The top panel of this kalimba radiates the sound and carries the tine clamp. Its outline follows the box: 210 mm long, 119.6 mm wide at the head, 149 mm at the foot, 3 mm corner radii, glued on 8 mm walls. From the head end, a backstop presses down with 720 N between 4 and 16 mm. Five 3.5 mm screws pass through at 20.5 mm, on the centre line and 25 and 47 mm either side, into a block, grain crosswise, that backs the panel from 8 to 25 mm. A bridge 114 mm long presses with 390 N at 51 mm, with nothing beneath. The longest tine ends at 106 mm. The 0.61 litres of air below should resonate within 196 to 784 Hz and be heard. The 5 mm back has two 8 mm finger holes, which the player covers and opens for vibrato. Rooms vary from damp to dry; 3,000 a year from boards up to 170 mm wide.

The bridge load decides the thickness. Taken as a beam from the block's edge to the foot wall, 177 mm long, the panel sees 390 x 26 x 151/177 = 8,650 N·mm. In 6 mm teak over the bridge's 114 mm that is 13 MPa, low enough to bear for years. The grain runs lengthwise, along this bending.

A 32 mm sound hole is centred 121 mm from the head, so that it begins about where the longest tine ends. With the air below it resonates near 340 Hz while the finger holes in the back are covered, and near 400 Hz while both are open; either is within the range. Its upper edge has a 0.5 mm chamfer.

The panel shrinks across its width while the block below hardly does. At 0.6%, the outer screws see about 0.3 mm, so the holes are 4.5 mm and leave 0.5 mm all round.

The router drills, cuts and rounds the upper edge to 2 mm from one face. The panel is oiled only once it is glued to the walls, as oil would weaken the glue's hold.

The part in CadQuery (millimetres):

```python
"""Soundboard."""

import math

import cadquery as cq

LENGTH = 210
FOOT_W = 149
TAPER = 4  # degrees a side
CORNER_R, EDGE_R = 3, 2
BOARD_T = 6
SOUND_D, SOUND_Y, SOUND_CHAMFER = 32, -121, 0.5
SCREW_X, SCREW_Y = (-47, -25, 0, 25, 47), -20.5
BOARD_HOLE_D = 4.5  # leaves the soundboard room to slip in gluing and to shrink


def plate(thickness):
    """The box's outline as a board, rounded over along its upper edge."""
    foot_x = FOOT_W / 2
    head_x = foot_x - LENGTH * math.tan(math.radians(TAPER))
    return (
        cq.Workplane("XY")
        .polyline([(-foot_x, -LENGTH), (foot_x, -LENGTH), (head_x, 0), (-head_x, 0)])
        .close()
        .extrude(thickness)
        .edges("|Z")
        .fillet(CORNER_R)
        .faces(">Z")
        .edges()
        .fillet(EDGE_R)
    )


result = (
    plate(BOARD_T)
    .faces(">Z")
    .workplane(origin=(0, 0, 0))
    .pushPoints([(0, SOUND_Y)])
    .cskHole(SOUND_D, SOUND_D + 2 * SOUND_CHAMFER, 90)
    .pushPoints([(x, SCREW_Y) for x in SCREW_X])
    .hole(BOARD_HOLE_D)
)
```
